- Needed: 3,000 a year, one for each precision balance.
- Job: hold a disc magnet and return its flux round a moving coil. Heights are from the underside, on the coil's axis.
- Below: an aluminium frame with a 40.1 mm locating recess, 0.8 mm deep, and two M3 screws 6 mm either side of the axis, in line with the lever.
- Inside: a magnet 20 mm across and 7.5 mm high, remanence up to 1.1 T, glued in; on it a pole plate 22 mm across, whose top should lie at 15.5 mm. The coil is 28.4 mm across and needs 0.8 mm of air.
- A lever 6 mm wide crosses from side to side, at 18 to 24 mm. It may move 0.7 mm down and 0.7 mm up, no more; a flat screwed cover forms the upper stop.
- The coil's leads leave beside the lever on the pivot side.
- A temperature probe, 2.4 mm across and 22 mm long, must sit close under the magnet.
- Room air, 15 to 25 °C.

The pot must carry flux and keep an even gap, so it is turned from free-cutting steel and nickel plated against rust. The 30 mm bore and the magnet's recess, 20.1 mm across and 0.5 mm deep, are cut in one chucking: the magnet then centres itself in the gap.

The floor is 4.5 mm thick. Even if all the magnet's flux crossed it at the magnet's edge, it would see 1.1 × 314 / (π × 20 × 4.5) = 1.2 T, below saturation. The 5 mm wall has room for the cover's two M2.5 threads.

Two slots let the lever through. Their floors lie at 17.3 mm, 0.7 mm under the lever, and so form its lower stop; the rim at 24.7 mm sets the cover 0.7 mm above it. One slot is 9 mm wide, the other 16 mm, for the leads. The probe's 2.5 mm hole enters the floor at half its thickness and ends just past the axis, with 1 mm of steel above and below.

The model, in build123d:

```python
"""Magnet pot."""

from build123d import *

CUT = Mode.SUBTRACT
UP = (Align.CENTER, Align.CENTER, Align.MIN)
SIDES = (-1, 1)
FLEX_FREE = 1.5
PIVOT_Z = 48.5
BEAM_Z = (18, 23)
LEVER_W, LEVER_Z, STOP_GAP = 6, (41, PIVOT_Z - FLEX_FREE), 0.7
POT_D, POT_BORE, POT_FLOOR, POT_SCREW, POT_H = 40, 30, 4.5, 6, LEVER_Z[1] + STOP_GAP - BEAM_Z[1]
RECESS_D = 20.1
RECESS = 0.5


def bore(at, along, d, depth, point=False):
    hole = Solid.make_cylinder(d / 2, depth, Plane(at, z_dir=along))
    return hole + Solid.make_cone(d / 2, 0, 0.3 * d, Plane(Vector(at) + Vector(along) * depth, z_dir=along)) if point else hole


TAP_DRILL = {2.5: 2.05, 3: 2.5, 4: 3.3, 6: 5}


def tapped(at, along, size, depth):
    """A blind thread, drilled 2 mm deeper."""
    return bore(at, along, size, depth) + bore(at, along, TAP_DRILL[size], depth + 2, point=True)


def rounded(points):
    """A face from corners (u, v) or (u, v, radius)."""
    with BuildSketch(mode=Mode.PRIVATE) as sketch:
        Polygon(*[p[:2] for p in points], align=None)
        for u, v, r in (p for p in points if len(p) > 2):
            fillet(sketch.vertices().sort_by_distance((u, v, 0))[0], r)
    face = sketch.face()
    return face if face.normal_at().Z > 0 else -face


def turned(points):
    return Solid.revolve(Plane.XZ * rounded(points), 360, Axis.Z)


COVER_SCREWS = [(s * (POT_D + POT_BORE) / 4, 0) for s in SIDES]
POT_SLOTS = ((-1, 16), (1, LEVER_W + 3))  # side and width: room for the coil's leads in front, the lever's stops behind
SLOT_Z = LEVER_Z[0] - STOP_GAP - BEAM_Z[1]
PROBE_HOLE = ((-POT_D / 2, 0, POT_FLOOR / 2), (1, 0, 0), 2.5, POT_D / 2 + 1)

r, seat = POT_D / 2, POT_FLOOR + RECESS
with BuildPart() as pot:
    add(turned([(0, 0), (r, 0), (r, POT_H), (POT_BORE / 2, POT_H), (POT_BORE / 2, seat), (RECESS_D / 2, seat), (RECESS_D / 2, POT_FLOOR), (0, POT_FLOOR)]))
    for s, width in POT_SLOTS:
        with Locations((0, s * r, SLOT_Z)):
            Box(width, r, 10, align=UP, mode=CUT)
    add([tapped((x, y, POT_H), (0, 0, -1), 2.5, 4) for x, y in COVER_SCREWS], mode=CUT)
    add([bore((0, s * POT_SCREW, 0), (0, 0, 1), 3, POT_FLOOR) for s in SIDES] + [bore(*PROBE_HOLE, point=True)], mode=CUT)

result = pot.part
```
